Design the front end of a driverless stacker's fork, which has to find its way into a pallet.

- It continues a channel 195 wide, 55 deep and 6 thick, open downwards, with an inside bend radius of 8.
- From the channel's end to the fork's foremost face: 235 mm.
- The foremost piece is a nose plate 60 wide, 38 high and 8 thick, with rounded corners. It holds an M18 sensor, 42 long, with a 24 mm nut behind it, centred 21 below the fork's top. The sensor's lead comes through the channel.
- Pallet opening for one fork: 227 wide and 100 high. The fork enters with its flat top 90 above the floor.
- The pallet's last 135 mm rests on the tip, with 0.7 kN.
- 2,000 pieces a year; indoor use, with frequent scrapes.

The sensor and its lead need a hollow tip, and the pallet needs a flat top, so the channel simply carries on and tapers. It is laser cut from 6 mm S355, the channel's own thickness, and folded to the same 8 mm radius, so the two ends match for welding. Only the legs, cut square to their slanting bends, stand off the channel's end, by 2 mm at their inner face and 4 mm at their outer one; the weld fills this gap.

In plan it narrows from 195 to 60 mm. In a 227 mm opening the nose can then be about 80 mm off to either side and still enter. The legs shrink from 55 to 38 deep, which lifts the underside's front edge from 35 to 52 mm above the floor.

The folded length is 227 mm, and the 8 mm nose plate makes up the rest. The legs are trimmed so that their outer corners end on that plate. The load is small: 0.7 kN at about 70 mm gives 5 MPa at the joint. The sharp cut edges are broken by hand before coating.

The part in CadQuery (millimetres):

```python
"""Fork tip."""

import math
import cadquery as cq

FORK_W = 195
FORK_H = 55
FORK_T = 6
FORK_BEND_R, TIP_L, TIP_END, TIP_PLATE_T = 8, 235, (60, 38), 8  # the rounded nose is a flat plate that carries the sensor


def fork_tip_blank():
    """Tapers in plan and in height, from the channel's end at x = 0. The fork's top is at z = 6, and the legs hang down."""
    bend, length = FORK_T + FORK_BEND_R, TIP_L - TIP_PLATE_T
    wide, narrow = FORK_W / 2 - bend, TIP_END[0] / 2 - bend
    short = length - bend * (wide - narrow) / length  # the legs' outer corners end on the nose plate
    edge = math.hypot(short, wide - narrow)
    heights = [FORK_H - bend, TIP_END[1] - bend]

    along = (short, narrow - wide, 0)
    out = (wide - narrow, short, 0)
    hinge = (0, wide, -FORK_BEND_R)
    diagonal = math.sqrt(0.5)

    base = (
        cq.Workplane("XY")
        .polyline([(0, 0), (length, 0), (length, narrow), (short, narrow), (0, wide)])
        .close()
        .extrude(FORK_T)
    )
    corner = (
        cq.Workplane(cq.Plane(origin=hinge, xDir=out, normal=along))
        .moveTo(FORK_BEND_R, 0)
        .lineTo(bend, 0)
        .threePointArc((bend * diagonal, bend * diagonal), (0, bend))
        .lineTo(0, FORK_BEND_R)
        .threePointArc((FORK_BEND_R * diagonal, FORK_BEND_R * diagonal), (FORK_BEND_R, 0))
        .close()
        .extrude(edge)
    )
    leg = (
        cq.Workplane(cq.Plane(origin=hinge, xDir=along, normal=out))
        .workplane(offset=FORK_BEND_R)
        .polyline([(0, 0), (edge, 0), (edge, heights[1]), (0, heights[0])])
        .close()
        .extrude(FORK_T)
    )
    return base.union(corner).union(leg).mirror("XZ", union=True)


result = fork_tip_blank()
```
